The rear half of a cover round the steel post that carries a robot's drinks tray. Heights are from the deck, other sizes from the post's centre, in mm.

- Post: square steel tube 20 × 20 × 1.2. At heights 64 and 229 it has cross holes, 8.2 in the rear wall and 3.9 in the front wall.
- Front half: meets this one on the tube's mid-plane, 108 wide at the deck, 47 at height 42 and 55 at the top. It has a lip 2 high, 1.45 inside the outline, and screw bosses that bear on the tube's front wall.
- Deck opening: its rim is 5 high and reaches 25.3 to each side and 33.3 to the rear; cover it.
- Top: a plate begins at height 300.4. The ends of four M4 screws stand out 2 under it, 15 to each side and 23 to the front and rear. The tray's skirt hangs down to 284 and leaves 32 to each side and 35 to the rear; it may be shifted by 3.
- The tube must not be crushed.
- 2,000 a year, indoors, splashed.

Screws through a thin square tube tend to squeeze it flat, and that settles this shell's fixing. At each cross hole a spigot, 7.6 mm at its root, passes through the 8.2 mm hole in the rear wall and stands on the inside of the front wall. The screw then clamps only that front wall, between spigot and front boss. The well behind the spigot stays 0.5 mm off the rear wall, so it cannot press on the tube.

The shell is injection-moulded ABS with a 2.5 mm wall. It starts 0.3 mm above the deck, flared to 48 mm behind the tube's centre to cover the opening's rim, and narrows to 23 mm by height 42. Its top ends at 298.4, inside the tray's skirt and 2 mm under the plate. From the seam it slopes down by 3° to the rear, and so passes 1.1 mm under the ends of the plate's screws. At 27.5 mm half width it leaves more than 4 mm at each side, enough for the 3 mm shift. A rebate along both edges takes the front half's lip.

The part in CadQuery (millimetres):

```python
"""Post back: x across, y up from the floor, with the deck at 106, and z forward from the post's centre."""

import math
import cadquery as cq

WALL = 2.5
DRAFT = 1.5
SHUT_OFF = 3  # lean of the shell's open top, where the halves of its mould shut on each other; the deck end leans 0.6, by the first row of POST
END_RISE = math.tan(math.radians(SHUT_OFF))
LIP, MID = 2, 1.45  # height of the lip that locates one half shell in the other, and its distance from the outside
WELL, WELL_FLOOR, CLEAR = 8, 2.5, 3.9  # bore, floor and hole of a screw well
TUBE, TUBE_WALL = 20, 1.2
SPIGOT = 7.6
WELL_GAP = 0.5
SHOULDER_Z = 705
ARM_SWING = 36
ELBOW_BEND = 25
UPPER_ARM, FOREARM = 182, 215  # shoulder to elbow, elbow to grip
DECK_Z = 106
GRIP_DROP = 18
SPINE_T = 3
SHAFT_FLAT = 3
SPINE_OUT = SHAFT_FLAT + SPINE_T / 2
UPRIGHT = cq.Location(cq.Plane.XZ())  # torso, legs and post are drawn with y up and z forward
LIMB = cq.Location((0, 0, SHOULDER_Z), (1, 0, 0), -ARM_SWING) * UPRIGHT * cq.Location((0, 0, SPINE_OUT))
ELBOW = cq.Location((0, -UPPER_ARM, 0), (1, 0, 0), -ELBOW_BEND)
GRIP_Z = round((LIMB * ELBOW * cq.Location((0, -FOREARM, -GRIP_DROP))).toTuple()[0][2], 1)
CARRIER_DEPTH = 30
POST_TOP, POST_TIES = GRIP_Z - CARRIER_DEPTH, (170, 335)
# height, half width, depth in front, depth behind, power of the section, rise of the end in front and behind
POST = [(DECK_Z + 0.3, 54, 56, 48, 2, 0.01, 0.01), (110, 52.5, 54.5, 47, 2), (117, 43, 45, 39, 2), (126, 30, 32, 29, 2), (134, 24.5, 26, 24, 2.2),
        (148, 23.5, 26, 23, 2.3), (260, 25.5, 34, 24, 2.4), (POST_TOP - 6, 27.5, 49, 25, 2.4)]


def eased(rows, step):
    """Rows at even steps, on curves that pass through the given ones and never overshoot them."""
    gaps = [math.hypot(b[0] - a[0], max(abs(v - u) for u, v in zip(a[1:4], b[1:4]))) for a, b in zip(rows, rows[1:])]
    rates = [[(v - u) / h for u, v in zip(a, b)] for a, b, h in zip(rows, rows[1:], gaps)]
    slopes = [rates[0], *([2 * p * q / (p + q) if p * q > 0 else 0 for p, q in zip(a, b)] for a, b in zip(rates, rates[1:])), rates[-1]]
    count, out = round(sum(gaps) / step), []
    for i in range(count + 1):
        s, k = i * sum(gaps) / count, 0
        while k < len(gaps) - 1 and s > gaps[k]:
            s, k = s - gaps[k], k + 1
        t, h = s / gaps[k], gaps[k]
        out.append([(1 + 2 * t) * (1 - t) ** 2 * a + t * (1 - t) ** 2 * h * p + t * t * (3 - 2 * t) * b + t * t * (t - 1) * h * q
                    for a, b, p, q in zip(rows[k], rows[k + 1], slopes[k], slopes[k + 1])])
    return out


def arch(row, count):
    """Points across the back half of a section, from seam to seam."""
    y, half, _, depth, power, _, rise = row
    lean, fine = math.tan(math.radians(DRAFT)) * depth, []
    for k in range(401):
        c, s = math.cos(k * math.pi / 400), math.sin(k * math.pi / 400) if k < 400 else 0
        across, out = math.copysign(abs(c) ** (2 / power), c), s ** (2 / power)
        z = depth * out
        fine.append(((half - lean * out) * across, y + rise * z, -z))
    run = [0]
    for a, b in zip(fine, fine[1:]):
        run.append(run[-1] + math.dist(a, b))
    points, i = [cq.Vector(*fine[0])], 0
    for k in range(1, count):
        s = run[-1] * k / count
        while run[i + 1] <= s:
            i += 1
        a, b = cq.Vector(*fine[i]), cq.Vector(*fine[i + 1])
        points.append(a + (b - a) * ((s - run[i]) / (run[i + 1] - run[i])))
    return [*points, cq.Vector(*fine[-1])]


def moved_in(rings, inset):
    """The rings of a skin, moved inward along its normals."""
    out, n = [], len(rings[0])
    for i, ring in enumerate(rings):
        before, after, moved = rings[max(i - 1, 0)], rings[min(i + 1, len(rings) - 1)], []
        for j, point in enumerate(ring):
            along = cq.Vector(0, 0, ring[1].z * (1 - j)) if j in (0, n - 1) else ring[j + 1] - ring[j - 1]
            moved.append(point + along.cross(after[j] - before[j]).normalized() * -inset)
        out.append(moved)
    return out


def flatten(rings, end, shifts):
    """Shifts the first (0) or last (-1) ring into its end's plane; the rings next to it follow part of the way."""
    for k, share in enumerate((1, 0.7, 0.42, 0.2, 0.06)):
        i = -1 - k if end else k
        rings[i] = [point + shift * share for point, shift in zip(rings[i], shifts)]


def post_form(inset=0, step=3, count=48):
    """The half of the post behind its seam at z = 0, lofted along y; with inset, the room inside it."""
    rows = [[*row, *[0] * (7 - len(row))] for row in POST]
    rows[-1][5:7] = [-END_RISE, -END_RISE]
    rows = eased(rows, step)
    rings = moved_in([arch(row, count) for row in rows], inset)
    for k in (0, -1):
        level, rise = rows[k][0], rows[k][6]
        flatten(rings, k, [cq.Vector(0, level + rise * abs(p.z) - p.y, 0) for p in rings[k]])
    skin = cq.Face.makeSplineApprox(rings, tol=0.05, minDeg=3, maxDeg=3)
    *ends, rim_a, rim_b = sorted(skin.Edges(), key=lambda e: -abs(e.positionAt(0.5).z))
    chords = [cq.Edge.makeLine(e.startPoint(), e.endPoint()) for e in ends]
    flats = [cq.Face.makeFromWires(cq.Wire.assembleEdges(edges)) for edges in (*zip(ends, chords), (rim_a, rim_b, *chords))]
    return cq.Workplane(obj=cq.Solid.makeSolid(cq.Shell.makeShell([skin, *flats])).fix())


def seam_rebate():
    """The room for the other half's lip."""
    seam = post_form(MID - 0.25).faces(">Z").val()
    return cq.Workplane(obj=cq.Solid.extrudeLinear(seam, cq.Vector(0, 0, -(LIP + 0.2))))


def peg(x, y, z0, z1, d, draft):
    """A round peg of diameter d at z0, which grows by its draft toward z1."""
    length = abs(z1 - z0)
    return cq.Workplane(obj=cq.Solid.makeCone(
        d / 2, d / 2 + length * math.tan(math.radians(draft)), length, cq.Vector(x, y, z0), cq.Vector(0, 0, z1 - z0)))


def well(x, y, tip, root):
    """The tube in which a screw's head sinks; well_bore() hollows it."""
    return peg(x, y, tip, root, WELL + 3.6, 0.6)


def well_bore(x, y, tip, root):
    return peg(x, y, tip + math.copysign(WELL_FLOOR, root - tip), root, WELL, 0.6)


def spigot(x, y, middle):
    """Runs from a well through the rear wall of the tube at z = middle, onto its front wall."""
    return peg(x, y, middle - TUBE / 2 - WELL_GAP - 1, middle + TUBE / 2 - TUBE_WALL, SPIGOT, -0.55)


def spigot_bore(x, y, middle):
    return peg(x, y, middle - TUBE / 2 - WELL_GAP - WELL_FLOOR - 0.5, middle + TUBE / 2, CLEAR + 0.05, 0.55)


post = post_form().cut(post_form(WALL)).cut(seam_rebate())

# wells, cut off in the middle of the wall that they stand on
room = post_form(MID)
for y in POST_TIES:
    post = post.union(well(0, y, -TUBE / 2 - WELL_GAP, -32).intersect(room))
for y in POST_TIES:
    post = post.union(spigot(0, y, 0))
for y in POST_TIES:
    post = post.cut(well_bore(0, y, -TUBE / 2 - WELL_GAP, -32)).cut(spigot_bore(0, y, 0))

result = post
```
